- The last gear of a robot car's wheel drive. It turns the output shaft.
- Datum: the shoulder of that shaft, z = 0; the gearbox interior is at negative z.
- Shaft: behind the shoulder, a knurled seat 5.04 mm across. The gear is fitted from the inner end.
- Driving pinion: 12 teeth, module 0.6, 20°, shift +0.3, axis 13.8 mm away, teeth from z = 0 to -6.8. The mesh reduces 2.83:1.
- In front, a fixed ring, 9.6 to 12 mm across, stands at z = 0.1 and stops the gear axially.
- Behind, a fixed post ends at z = -6.6.
- The gearbox wall has an 18 mm inner radius, about an axis 7 mm from the shaft.
- Torque: 0.49 N m lasting, 2.06 N m stalled, both directions.
- Greased. 8,000 a year.

Twelve teeth and a 2.83:1 ratio call for 34 teeth. Their shift of -0.3 cancels the pinion's and also keeps the tip radius down to 10.62 mm. Added to the 7 mm offset, that clears the gearbox wall by 0.38 mm.

This gear sees the full stall torque: 2.06/0.0102 = 202 N at the teeth. A 6.2 mm face fills the space to within 0.4 mm of the post and brings the root stress to about 202/(6.2 x 0.6 x 0.3) = 180 MPa. The flanks bear more: 215 N square to them, on a relative radius of 0.91 mm, gives 190 x √(215/(6.2 x 0.91)) = 1170 MPa at a stall and 570 MPa lasting. Soft-annealed 42CrMo4 would yield under that, so the bar is bought quenched and tempered, to about 300 HB. With a yield point of 750 MPa it bears about 1.67 x 750 = 1250 MPa before the flanks yield. It needs no hardening after cutting, so the gear is finished once it has been turned, reamed and hobbed.

A 5.00 mm bore presses on the knurl by 0.04 mm. At a stall the joint's mean shear is 824 N over π x 5 x 6.2 mm², 8.5 MPa. The bore has a 0.3 mm lead-in at the front, the side that meets the shaft first.

The front face is left flat, because it also serves as the thrust face.

The part in FreeCAD (millimetres):

```python
"""Output gear. Here z = 0 is its back face; the front face, z = 6.2, lies on the shaft's shoulder, the brief's z = 0."""

import FreeCAD as App
import Part
from FreeCAD import Vector
from math import acos, cos, degrees, pi, radians, sin, tan

LEAD_IN = 0.3
MESHES = [(10, 28), (12, 30), (12, 30), (12, 34)]
MODULES, SHIFTS = [0.5, 0.5, 0.5, 0.6], [0.3, 0.4, 0.4, 0.3]
FACES = [2, 2.2, 4, 6.2]
PRESSURE_ANGLE, THINNING = 20, 0.02
GEAR_SEAT_D = 5


def polar(radius, angle):
    return Vector(radius * cos(radians(angle)), radius * sin(radians(angle)), 0)


def spline(points):
    curve = Part.BSplineCurve()
    curve.interpolate(points)
    return curve.toShape()


def bore(z0, z1, d, lead=LEAD_IN):
    """A through hole with a lead-in at its mouth z0."""
    mouth, way = Vector(0, 0, z0), Vector(0, 0, 1 if z1 > z0 else -1)
    hole = Part.makeCylinder(d / 2, abs(z1 - z0), mouth, way)
    return hole.fuse(Part.makeCone(d / 2 + lead, d / 2, lead, mouth, way)).removeSplitter()


def gear_outline(teeth, module, shift):
    """Involute teeth, the first on +x."""
    pitch_r, angle = module * teeth / 2, radians(PRESSURE_ANGLE)
    base_r, root_r, tip_r = pitch_r * cos(angle), pitch_r + module * (shift - 1.25), pitch_r + module * (shift + 1)
    thickness = module * (pi / 2 + 2 * shift * tan(angle)) - THINNING

    def half_tooth(r):
        roll = acos(min(base_r / r, 1))
        return degrees(thickness / (2 * pitch_r) + tan(angle) - angle - tan(roll) + roll)

    flank = [(r, half_tooth(r)) for r in (root_r + (tip_r - root_r) * k / 5 for k in range(6))]
    edges = []
    for k in range(teeth):
        middle, following = k * 360 / teeth, (k + 1) * 360 / teeth
        rising = [polar(r, middle - a) for r, a in flank]
        falling = [polar(r, middle + a) for r, a in flank[::-1]]
        next_root = polar(root_r, following - flank[0][1])
        edges += [
            spline(rising),
            Part.Arc(rising[-1], polar(tip_r, middle), falling[0]).toShape(),
            spline(falling),
            Part.Arc(falling[-1], polar(root_r, (middle + following) / 2), next_root).toShape(),
        ]
    return Part.Face(Part.Wire(edges))


def wheel_outline(stage):
    return gear_outline(MESHES[stage][1], MODULES[stage], -SHIFTS[stage])


stage = 3
bore_d = GEAR_SEAT_D

wheel = wheel_outline(stage).extrude(Vector(0, 0, FACES[stage]))
wheel = wheel.cut(bore(FACES[stage], 0, bore_d))

result = wheel
Part.show(result)
```
